Each wheel of a mobile platform has a low guard that keeps feet and pallet corners away from it. This piece is the guard's long member, beside the wheel.

Datum: the corner point where its centreline meets that of the guard's short return, at a right angle, 82 mm above the floor.

- The return takes the same section as this piece and joins it at the corner.
- The far end meets the flat end of a steel block, 480 mm from the datum, 20 mm thick and 62 mm high.
- A 4 mm flat strip on edge runs underneath, from end to end.
- The wheel's outer face is 44 mm inward of the centreline.
- Load: 1 kN sideways in the middle, from a pallet truck.
- Shoes and hands touch it.

Needed: 48 a year.

Along its length a round tube has no edges to catch a shoe, and it needs only two saw cuts and one rounded rim. I use S235 tube, 32 x 2.5.

Taken as a beam on its two ends, it sees 1,000 x 480 / 4 = 120 N m under the 1 kN push. The section modulus is 1,586 mm³, so the stress is 76 MPa, a third of yield. The tube's inner side stays 28 mm clear of the wheel.

One end is cut at 45 degrees. With the same tube on the return, the two mitres meet in matching ellipses and the weld runs all round the corner. The other end is cut square to butt on the block. But the tube is 32 mm wide and the block only 20, so a plain sawn end would leave a sharp rim standing out 6 mm on each side, where hands and shoes touch it. The outer rim of this end therefore has a 2 mm radius, which leaves 0.5 mm of the wall flat against the block. The 27 mm bore is wider than the block too, and leaves two slots up to 3.5 mm wide beside it; after welding, they are filled flush with seam sealer and painted over. The centreline is 480 long from the corner point, which makes the long side 496 and the short side 464.

The part in CadQuery (millimetres):

```python
"""Guard bar. The origin is the middle of its 480 mm centreline: the datum corner lies at x = -240, +Y points away from the wheel and +Z up."""

import math
import cadquery as cq

GUARD_D = 32
GUARD_WALL = 2.5
GUARD_RIM = 2  # radius on the outer rim of the square end, which stands out beside the block
GUARD_X = (985, 1465)
length = GUARD_X[1] - GUARD_X[0]
start = -45

bar = (
    cq.Workplane("YZ", origin=(-length / 2 - GUARD_D, 0, 0))
    .circle(GUARD_D / 2)
    .circle(GUARD_D / 2 - GUARD_WALL)
    .extrude(length + GUARD_D)
)

# mitre at the datum corner
slant = GUARD_D * math.tan(math.radians(start))
mitre = (
    cq.Workplane("XY")
    .polyline([
        (-length / 2 - 2 * GUARD_D, -GUARD_D),
        (-length / 2 - slant, -GUARD_D),
        (-length / 2 + slant, GUARD_D),
        (-length / 2 - 2 * GUARD_D, GUARD_D),
    ])
    .close()
    .extrude(GUARD_D, both=True)
)
bar = bar.cut(mitre)

# outer rim of the square end
bar = bar.faces(">X").edges(cq.selectors.RadiusNthSelector(-1)).fillet(GUARD_RIM)

result = bar
```
